Behind a spindle's rear bearings, one part carries the sensors and gives the tool-release cylinder a place to rest. Heights are from the steel carrier's rear face.
- Carrier threads at radius 37.5: M3 at 57, -57 and 208 degrees, and at -33 and -7 for the encoder head; M4 for earth at 152. Cables rise at 180 through a grommet for a 7 mm hole in a 3 mm wall; the carrier is recessed for its lower lip.
- A ball cage, 54 to 60 mm across, ends just below the face and must be shut in. A 54 mm sleeve floats inside it and stands 1 mm proud.
- Encoder head: underside at 3, M3 screws at -33 and -7 degrees.
- Distance sensor, M5 x 0.5, 25 long: height 27, at 35 degrees, tip at radius 12, with lock nut.
- Cylinder feet at 90 and -90 degrees, radius 25 to 34.5: they stand at 5.5, with 50 N.
- A 49 mm encoder wheel, at heights 1 to 9, and a 48 mm collar above it spin inside; the surrounding bore is 86.
- 300 a year.

All of these stations refer to one face, so one piece holds them. It is turned from 6061-T6 and milled, which leaves the post standing out of the solid: more chips, but no joint to shift the sensor. It is not anodised, so metal touches metal at the earth screw.

The ring is 3 mm thick, as the grommet needs, and 84 across, to pass the 86 bore. Its own bore of 56 overlaps the ball cage by 2 mm all round and leaves the floating sleeve 1 mm of room.

The post is 10 wide, 5 thick and 32 high. It stands from radius 28 to 33, which is 3.5 mm clear of the spinning encoder wheel and 4 mm of the collar. The sensor screws through it at height 27, with its lock nut on the outer face. In a plain 5 mm hole one nut could not hold the sensor, so the hole is drilled 4.5, as the program draws it, and tapped M5 x 0.5 right through the post.

Two rests, 20 wide and 5.5 high, carry the cylinder's feet. The load is light, so they need no hard surface.

CAD program (OpenSCAD, mm):

```openscad
// Sensor ring. Shuts the ball cage in, and carries the encoder's head, the clamp sensor on a post, and the release cylinder on two rests.
// It is drawn from the carrier's rear face; names that end in _Z are heights above the spindle's nose.

$fn = 180;
eps = 0.01;

function polar(r, angle) = [r * cos(angle), r * sin(angle)];

HOUSING_Z = 6;
HOUSING_H = 207;
BASE_Z = HOUSING_Z + HOUSING_H;
CLEAR_M3 = 3.4;
CLEAR_M4 = 4.5;
MOTOR_ROOM_Z = 58;
JACKET_H = 128;
REAR_W = 9;
REAR_Z = 191;
REAR_END_Z = REAR_Z + 2 * REAR_W;
CARRIER_Z = MOTOR_ROOM_Z + JACKET_H;
CARRIER_H = 22;
WHEEL_H = 8;
REAR_NUT_Z = REAR_END_Z + WHEEL_H;
REAR_NUT_H = 14;
SHAFT_L = REAR_NUT_Z + REAR_NUT_H;
RING_Z = CARRIER_Z + CARRIER_H;
RING_D = 84;
RING_BORE = 56;
RING_H = 3;
RING_R = 37.5;
RING_SCREWS = [for (a = [57, -57, 208]) polar(RING_R, a)];
LEADS = [-RING_R, 0];
GROMMET_SEAT = 7;
EARTH = polar(RING_R, 152);
ENCODER_ANGLE = -20;
ENCODER_SCREWS = [for (a = [-13, 13]) polar(RING_R, ENCODER_ANGLE + a)];
SENSOR_ANGLE = 35;
SENSOR_Z = SHAFT_L + 4;
SENSOR_D = 5;
SENSOR_PITCH = 0.5;
POST_R = 33;
POST_W = 10;
REST_W = 20;
REST_Z = BASE_Z + 0.5;
POST_H = SENSOR_Z + POST_W / 2 - RING_Z;

// Half section of a round piece from its outside and inside, each as [diameter, height], rising.
module section(outside, inside) {
    reversed = [for (i = [len(inside) - 1 : -1 : 0]) inside[i]];
    polygon([for (p = concat(outside, reversed)) [p[0] / 2, p[1]]]);
}

// A plain diameter with both ends chamfered.
function outer(d, z0, z1, c = 0.3) =
    [[d - 2 * c, z0], [d, z0 + c], [d, z1 - c], [d - 2 * c, z1]];

// Round holes through everything between two heights.
module pockets(places, d, z0, z1) {
    for (p = places)
        translate([p[0], p[1], z0 - eps])
            cylinder(d = d, h = z1 - z0 + 2 * eps);
}

// A place on radius r whose z axis points outward.
module radial(angle, r, z) {
    rotate([0, 0, angle]) translate([r, 0, z]) rotate([0, 90, 0]) children();
}

RING_OUT = concat(outer(RING_D, 0, RING_H), [[2 * POST_R + 2, RING_H], [2 * POST_R + 2, POST_H]]);
RING_IN = [[RING_BORE, 0], [RING_BORE, POST_H]];

difference() {
    intersection() {
        union() {
            rotate([0, 0, SENSOR_ANGLE])
                translate([0, -POST_W / 2, 0])
                    cube([POST_R, POST_W, POST_H]);
            translate([-REST_W / 2, -RING_D / 2, 0])
                cube([REST_W, RING_D, REST_Z - RING_Z]);
            cylinder(r = RING_D, h = RING_H);
        }
        rotate_extrude() section(RING_OUT, RING_IN);
    }
    pockets(concat(RING_SCREWS, ENCODER_SCREWS), CLEAR_M3, 0, RING_H);
    pockets([EARTH], CLEAR_M4, 0, RING_H);
    pockets([LEADS], GROMMET_SEAT, 0, RING_H);
    radial(SENSOR_ANGLE, POST_R, SENSOR_Z - RING_Z)
        translate([0, 0, -POST_R])
            cylinder(d = SENSOR_D - SENSOR_PITCH, h = POST_R + eps);  // tap M5 x 0.5 through
}
```
